- Joins the front edges of the two seats that carry a robot's arms, and holds a voice module on the chest.
- Datum: the module's centre, on the robot's centre line; x across, z up.
- The seats' front edges lie in one plane. Each has three M6 threads, at x 124.4, z 0; x 101.2, z 27.5; and x 78.1, z 55.1, mirrored on the other side.
- The module is 42 mm deep and 24 high, with ears drilled for M4 at x ±51. The chest's shell is 49 mm ahead of the seats' edges. A sill bonded behind it, at z -22 to -6, is only 47.5 mm ahead of them.
- A data lead runs forward to the module at x -24, z 29.
- At peak torque the arms push the seats apart or together with about 900 N.
- 100 a year.

Seats, module and sill leave 47.5 - 42 = 5.5 mm for this plate, so I make it 5 mm thick. That leaves 0.5 mm between module and sill; a 6 mm plate would not fit. Flat 6061-T6 plate, cut by laser and drilled in a jig, needs no other shaping.

The outline is 276 mm wide at the bottom. Its upper corners slope inward above the seats' rows of screws and leave more than 10 mm of metal outside each hole. The six holes are 7 mm for M6, which forgives small errors in how the two seats stand.

A window 100 by 32 mm in the middle lets the data lead through. The strips above and below it are 16 and 40 mm high, 280 mm² together, so 900 N gives about 3 MPa. The module's two M4 threads are tapped right through the lower strip.

The part in build123d (millimetres):

```python
"""Tie plate. Origin: on the floor, on the robot's centre line. The module's centre is at z = 1606, the seats' front edges are at y = -58, and the front is toward -y."""

import math
from typing import NamedTuple
from build123d import *

BACK = (0, 1, 0)
SIDES = (1, -1)
PITCH = {2: 0.4, 2.5: 0.45, 3: 0.5, 4: 0.7, 5: 0.8, 6: 1, 8: 1.25, 10: 1.5}  # ISO metric coarse


class Drilling(NamedTuple):
    """A drilled hole. depth is that of the thread or of the full diameter."""

    at: tuple
    along: tuple
    d: float
    depth: float
    tap: bool = False
    blind: bool = False
    sink: float = 0
    ream: bool = False

    @property
    def drill_d(self):
        return self.d - PITCH[self.d] if self.tap else self.d - 0.2 if self.ream else self.d

    @property
    def drill_depth(self):
        return self.depth + (2 * PITCH[self.d] if self.tap else 0.6 if self.ream else 0)


def tapped(at, along, m, depth, blind=True):
    return Drilling(tuple(at), tuple(along), m, depth, tap=True, blind=blind)


def spun(points, plane=Plane.XY):
    """The solid that (radius, height) points sweep about a plane's normal."""
    corners = [plane.from_local_coords((r, 0, z)) for r, z in points]
    return Solid.revolve(Face(Wire.make_polygon(corners)), 360, Axis(plane.origin, plane.z_dir))


def outline(corners):
    """A sketch through (x, y) or (x, y, fillet radius) corners."""
    area = sum(a[0] * b[1] - a[1] * b[0] for a, b in zip(corners, [*corners[1:], corners[0]]))
    with BuildSketch(mode=Mode.PRIVATE) as sketch:
        Polygon(*[c[:2] for c in corners][:: 1 if area > 0 else -1], align=None)
        for x, y, radius in (c for c in corners if len(c) > 2):
            fillet(sketch.vertices().sort_by_distance((x, y, 0))[0], radius)
    return sketch.sketch


def oblong(x, y, radius):
    """A rounded rectangle between limits; a single number stands for that much to either side."""
    (x0, x1), (y0, y1) = [sorted(v) if isinstance(v, tuple) else (-v, v) for v in (x, y)]
    return outline([(x0, y0, radius), (x1, y0, radius), (x1, y1, radius), (x0, y1, radius)])


def both_sides(corners):
    """The corners of a right half, followed by those of the left half."""
    return [*corners, *((-c[0], *c[1:]) for c in corners[::-1] if c[0])]


def pad(sketch, z0, z1, plane=Plane.XY, mode=Mode.ADD):
    """Extrudes a sketch between two heights above a plane."""
    extrude(plane.offset(z0) * sketch, z1 - z0, dir=plane.z_dir, mode=mode)


def drill(holes):
    tools = []
    for hole in holes:
        r, core = hole.d / 2, hole.drill_d / 2
        mouth = [(hole.sink / 2, 0.2), (hole.sink / 2, 0), (r, r - hole.sink / 2)] if hole.sink else [(r, 0.2)]
        floor = [(0, -hole.depth)]
        if hole.blind:
            pilot = [(core, -hole.depth), (core, -hole.drill_depth)] if core < r else []
            floor = [*pilot, (0, -hole.drill_depth - 0.6 * core)]
        tools.append(spun([(0, 0.2), *mouth, (r, -hole.depth), *floor], Plane(hole.at, z_dir=-Vector(hole.along))))
    add(tools, mode=Mode.SUBTRACT)


def circle_of(radius, count, start=0.0):
    turns = [math.radians(start + 360 * k / count) for k in range(count)]
    return [(radius * math.cos(t), radius * math.sin(t)) for t in turns]


def discs(d, centres):
    with BuildSketch(mode=Mode.PRIVATE) as sketch:
        with Locations(*centres):
            Circle(d / 2)
    return sketch.sketch


UNIT_EAR = 10


def unit_ears(size):
    return [(side * (size[0] + UNIT_EAR) / 2, 0) for side in SIDES]


JOINT_GAP = 0.5  # between two links
HUB_THICK, HUB_RECESS = 8, 5.5
HUB_FACE = JOINT_GAP + HUB_THICK
SEAL_LIP, SPLINE_PILOT, FLEX_BOSS = 2.2, 1.8, 5
RADIAL_SPREAD = 9
CIRCLIP_GROOVE_WIDE = 1.1
CIRCLIP_LAND = 1
WAVE_FITTED = 0.7
WINDING, STATOR_AT, SHIELD_PILOT, SHIELD_THICK = 2.5, 7, 1.5, 3.5
SPREADER_HIGH = 3.5


class Frame(NamedTuple):
    """One frame size of joint module."""

    name: str
    d: float  # seat in the link
    roller: tuple  # crossed-roller bearing: bore, outside, width
    gear: int  # strain wave size: pitch diameter in tenths of an inch
    gear_long: float
    stator: tuple  # outside, air gap diameter, stack
    brake_long: float
    count: int  # screws in the output's circle; the radial and the tie screws are twice as many
    tie: tuple  # thread, radius, length of the screws that clamp the stack
    flex: tuple  # the same for the flexspline, and their number
    pilot: float  # the flexspline's bore
    out: tuple  # thread, radius, length of the driven link's screws
    recess: float
    torque: tuple  # rated, peak, N m
    brake: float  # N m
    lead: float  # the motor's three cores: 1.5, 1 or 0.5 mm2
    rows: int = 1  # crossed-roller bearings side by side

    body_d = property(lambda f: f.d - 0.8)
    pitch_d = property(lambda f: round(f.gear * 2.54, 1))
    spigot_d = property(lambda f: math.ceil(f.pitch_d) + 1)
    label = property(lambda f: f.name + " twin" * (f.rows > 1))
    seal_bore = property(lambda f: f.recess + 5)
    floor = property(lambda f: HUB_FACE - HUB_RECESS - (f.rows - 1) / 2)
    roller_end = property(lambda f: -SEAL_LIP - f.rows * f.roller[2])
    ring_end = property(lambda f: f.roller_end - SPLINE_PILOT)
    gear_end = property(lambda f: f.ring_end - f.gear_long)
    stack_top = property(lambda f: f.gear_end - STATOR_AT)
    stack_end = property(lambda f: f.stack_top - f.stator[2])
    housing_end = property(lambda f: f.stack_end - WINDING - 0.5 - SHIELD_PILOT)
    shield_end = property(lambda f: f.housing_end - SHIELD_THICK)
    rear_bearing = property(lambda f: f.shield_end + 1 + WAVE_FITTED)
    brake_end = property(lambda f: f.shield_end - f.brake_long)
    board_at = property(lambda f: f.brake_end - SPREADER_HIGH)
    tie_head = property(lambda f: f.ring_end + 2 * f.tie[0] - f.tie[2])
    lead_hole = property(lambda f: f.lead + 0.6)
    lead_r = property(lambda f: min((f.stator[0] - f.lead_hole) / 2 - 0.9, 19.5))
    ties = property(lambda f: circle_of(f.tie[1], 2 * f.count, 90))
    shaft_top = property(lambda f: f.roller_end - FLEX_BOSS - 0.8)
    flats = property(lambda f: ((f.brake_end, f.shield_end - 0.4), (f.gear_end + 1, f.shaft_top)))
    groove = property(lambda f: (f.shaft_top - CIRCLIP_LAND - CIRCLIP_GROOVE_WIDE, f.shaft_top - CIRCLIP_LAND))
    spline_pins = property(lambda f: circle_of((f.d + f.roller[1]) / 4, 2, 90 + 180 / f.count - 2 * RADIAL_SPREAD))
    flex_screws = property(lambda f: circle_of(f.flex[1], f.flex[3], 90))
    out_screws = property(lambda f: circle_of(f.out[1], f.count, 180 / f.count + 90))


LARGE = Frame("large", 66, (30, 55, 10), 20, 15, (54, 34, 20), 9, 6, (3, 29.8, 60), (4, 12, 20, 10), 16, (4, 26.5, 12), 32, (60, 107), 0.9, 4.4)
MIDDLE = Frame("middle", 56, (25, 41, 8), 17, 13, (45, 28, 16), 8, 6, (2.5, 25, 50), (4, 9.5, 18, 8), 11, (3, 22.5, 12), 27, (30, 70), 0.5, 3.6)
TWIN = MIDDLE._replace(rows=2, flex=(*MIDDLE.flex[:2], 25, MIDDLE.flex[3]))
DISC_PLATE = 5
CAP_THICK = 1.2
ARM_BASE_LONG = 92


class Knuckle(NamedTuple):
    """A hinge with the link that carries its drive and the link that it swings."""

    name: str
    frames: tuple  # of the roll joint before, the hinge, the roll joint after
    barrel_d: float
    half: float  # half of the length along the hinge
    before: float  # from the hinge to the mouth of the roll joint before
    after: float  # and to that of the roll joint after
    carrier: tuple  # rows: z, half width, y from, y to, fullness toward -y and toward +y
    swinger: tuple

    frame = property(lambda k: k.frames[1])
    mouth = property(lambda k: k.half - CAP_THICK - k.frame.out[0] - 0.3 - DISC_PLATE - HUB_FACE)
    root_d = property(lambda k: 2 * k.carrier[0][1])
    tube_d = property(lambda k: 2 * k.swinger[-1][1])


SHOULDER = Knuckle(
    "shoulder", (LARGE, LARGE, TWIN), 73, 53, 90, 154,
    ((-82, 39, -39, 39, 2, 2), (-72, 34.5, -42, 32, 2.1, 1.9), (-58, 31.5, -47.5, 16, 2.6, 1.8), (-44, 31, -51.5, 3, 3.4, 2),
     (-28, 32.5, -52.4, -2, 4.4, 2.6), (0, 35.8, -52.4, -2, 4.6, 3)),
    ((0, 35, 26, 51, 2.5, 3.6), (20, 33, 21, 51, 2.5, 3.6), (37, 30, 14.5, 50.3, 2.2, 3.2), (50, 28.7, 3, 48, 1.9, 2.7),
     (63, 29.8, -17, 44, 1.85, 2.3), (77, 32.8, -31.8, 39, 2.05, 2), (98, 33.5, -33.5, 34.2, 2, 2), (116, 33.5, -33.5, 33.5, 2, 2), (146, 33.5, -33.5, 33.5, 2, 2)))
SHOULDER_X, SHOULDER_Z, SHOULDER_RISE = 246, 1755, 40
VOICE_SLOT, SILL_HIGH = (40, (1590, 1612), 4), 10


def shoulder_plane(side):
    """At the shoulder hinge, with its normal along the arm's first axis."""
    return Plane(Pos(side * SHOULDER_X, 0, SHOULDER_Z) * Rot(0, side * (90 - SHOULDER_RISE), 0) * Rot(0, 0, 180 * (side > 0)))


TIE_Y = (-63, -58)
TIE = both_sides([(138, 1588, 6), (138, 1622, 6), (84, 1676, 6)])
SEAT_THICK = 14
SEAT_AT = -SHOULDER.before - ARM_BASE_LONG
SEAT_BOLTS = (-36, 0, 36)
VOICE = (92, 24, 42)
VOICE_Z = (sum(VOICE_SLOT[1]) + SILL_HIGH) / 2


def seat_bolts():
    points = [shoulder_plane(side).from_local_coords((x, 0, SEAT_AT - SEAT_THICK / 2)) for side in SIDES for x in SEAT_BOLTS]
    return [(p.X, p.Z) for p in points]


def tie_plate_holes():
    return [tapped((x, TIE_Y[0], VOICE_Z), BACK, 4, TIE_Y[1] - TIE_Y[0], blind=False) for x, _ in unit_ears(VOICE)]


with BuildPart() as plate:
    pad(outline(TIE) - discs(7, seat_bolts()) - oblong(50, (1628, 1660), 10), -TIE_Y[1], -TIE_Y[0], Plane.XZ)
    drill(tie_plate_holes())

result = plate.part
```
